- One of two equal plates that hold the nose wheel of a 42 kg unmanned aircraft, one on each side. 40 a year.
- Datum: steering axis x = 0, x aft; ground z = 0.
- Above, it is screwed flat to the side of a block by two M4 screws at (−20, 116) and (−20, 132).
- Below, it holds an M6 axle bolt at (47, 46). The bolt clamps the plates against a stack of bearings and sleeves 33 wide.
- The tyre is 92 in diameter and 24 wide, centred between the plates.
- Hard landing: 155 N upward and 75 N sideways where the tyre meets the ground, shared by the two plates.
- Grass, grit and rain.

Both joints lie in one plane, so the plate can stay flat and needs no bend. I laser-cut it from 6061-T6 sheet, which stands rain bare.

Its outline is two round-ended bars that meet at the lower M4 hole: 14 wide up to the second screw, 16 wide down to the axle, 97 mm away. The 33 mm stack leaves 4.5 mm between tyre and plate.

Upward load is easy. Each plate has 78 N × 67 mm = 5.2 N m at the lower screw, over 125 mm³: 42 MPa. Side load sets the thickness. Clamped at both ends, each plate bends into an S, with 37.5 N × 48.5 mm = 1.8 N m at the hole. At 3 mm that is 105 MPa over 17 mm³; twist from the ground contact adds about 50. All three make some 200 MPa against a yield of 276; 2 mm would fail. The holes are 4.5 and 6.6 mm, normal clearance.

CAD program (build123d, mm):

```python
"""Fork plate, drawn flat: x runs aft with the steering axis at x = 110, y is the height above the ground, z the thickness."""

from build123d import *

LOW = (Align.CENTER, Align.CENTER, Align.MIN)
UP = (0, 0, 1)
CLEAR = {3: 3.4, 4: 4.5, 5: 5.5, 6: 6.6, 8: 8.4}  # clearance holes, ISO 273
PLATE = 3
WHEELS = {"main": dict(d=115, wide=30, hub=62, axle=8, bearing=(8, 22, 7), web=8, holes=14), "nose": dict(d=92, wide=24, hub=52, axle=6, bearing=(6, 19, 6), web=7, holes=11)}
NOSE_AXLE_X = 157
FORK_SCREWS = (116, 132)
FORK_X = 90


def drilled(sketch, thick, *holes):
    """A flat piece with round holes (x, y, d)."""
    with BuildPart() as plate:
        extrude(sketch, thick, dir=UP)
        for x, y, d in holes:
            with Locations((x, y, 0)):
                Cylinder(d / 2, thick, align=LOW, mode=Mode.SUBTRACT)
    return plate.part


NOSE_AXLE = NOSE_AXLE_X, WHEELS["nose"]["d"] / 2

knee, top = (FORK_X, FORK_SCREWS[0]), (FORK_X, FORK_SCREWS[1])
with BuildSketch() as plate:
    SlotCenterPoint((Vector(knee) + Vector(NOSE_AXLE)) / 2, knee, 16)
    SlotCenterPoint((Vector(knee) + Vector(top)) / 2, top, 14)

result = drilled(plate.sketch, PLATE, (*knee, CLEAR[4]), (*top, CLEAR[4]), (*NOSE_AXLE, CLEAR[6]))
```
